We need the rear wall of a plate reader's warm chamber, which runs at up to 65 °C. It also carries the motor that drives the plate in and out. Datum: top of the lower deck, on the centre line.

- The upper deck's underside is 66 mm up. Both decks have 4.5 mm holes at x ±100, 4 behind the side walls' ends; the lower is 8 thick, the upper 6.
- The side walls butt against the front face from x ±172 to ±180.
- The motor sits behind the wall, its axis at x 152, 33 up, with its screw reaching forward. It has a 22 mm pilot, 2 high, and M3 threads on a 31 mm square. It pushes with up to 45 N.
- Two cable looms pass in grommets for 18 mm holes, at x -160 and -15, 12 up.

600 a year; room light must stay out.

One flat piece closes the chamber, spaces the decks and holds the motor. It is sawn from 6061-T6 flat bar, then drilled and tapped in a jig. Black anodising cuts stray reflections.

It is 360 mm long, to cover the ends of both side walls, and 66 mm high. At 8 mm thick it takes M4 threads in its edges with 2 mm of metal on each side. They stand at x ±100, 10 mm deep below and 12 mm above.

The motor's axis is 52 mm outside the nearest screws. Its thrust gives 45 x 52 = 2,340 N mm there. The 66 x 8 section has a modulus of 704 mm³, so the stress is about 3 MPa.

A 22.5 mm hole clears the motor's pilot, and four 3.4 mm holes take its screws from inside. With the motor outside, most of its heat stays out of the chamber. The two 18 mm holes take the grommets.

The part in FreeCAD (millimetres):

```python
"""Back wall."""

import math
import FreeCAD as App
import Part
from FreeCAD import Vector

CLEAR = {2.5: 2.9, 2.9: 3.4, 3: 3.4, 4: 4.5, 6: 6.6}  # clearance holes
PITCH = {2.5: 0.45, 3: 0.5, 4: 0.7, 6: 1, 16: 1, 22: 1, 20.32: 0.706, 25.4: 0.794}
DECK_Z, DECK_T, OPTICS_Z, OPTICS_T = 152, 8, 226, 6
DECK_TOP = DECK_Z + DECK_T
WALL_X, WALL_T = 176, 8
WALL_H = OPTICS_Z - DECK_TOP
WALL_HOLES = (-100, 100)
STAGE_LOOM = (-160, 172)
FLOOR_LOOM = (-15, 172)
LOOM_D = 18
LARGE = (42, 38, 31, 3, 4.5)  # NEMA 17: flange, length, screw square, thread, its depth
PILOT = 22
GUIDE_H = 13
LINK_H = 14
GANTRY_Z, GANTRY_T = DECK_TOP + GUIDE_H, 6
GANTRY_TOP = GANTRY_Z + GANTRY_T
Y_SCREW = (152, GANTRY_TOP + LINK_H)  # x, z


def holes(d, points):
    """Holes through the wall, at points given by x and height in the machine."""
    return [Part.makeCylinder(d / 2, WALL_T, Vector(x, -WALL_T / 2, z - DECK_TOP), Vector(0, 1, 0))
            for x, z in points]


def motor_holes(motor):
    return [(x * motor[2] / 2, y * motor[2] / 2) for x in (-1, 1) for y in (-1, 1)]


SCREWS = {  # thread, length, what it clamps
    "Lower wall screw": (4, 16, DECK_T),
    "Upper wall screw": (4, 16, OPTICS_T),
}


def screw_holes(name, z, way):
    """The threads that these screws run into, from height z along a way."""
    d, length, grip = SCREWS[name]
    depth = length + math.ceil(2 * PITCH[d]) - grip
    return [Part.makeCylinder(d / 2, depth, Vector(x, 0, z), way) for x in WALL_HOLES]


width = 2 * WALL_X + WALL_T
wall = Part.makeBox(width, WALL_T, WALL_H, Vector(-width / 2, -WALL_T / 2, 0))

cuts = holes(PILOT + 0.5, [Y_SCREW])
cuts += holes(LOOM_D, [STAGE_LOOM, FLOOR_LOOM])
cuts += screw_holes("Lower wall screw", 0, Vector(0, 0, 1))
cuts += screw_holes("Upper wall screw", WALL_H, Vector(0, 0, -1))
cuts += holes(CLEAR[LARGE[3]], [(Y_SCREW[0] + x, Y_SCREW[1] + z) for x, z in motor_holes(LARGE)])

result = wall.cut(cuts)
Part.show(result)
```
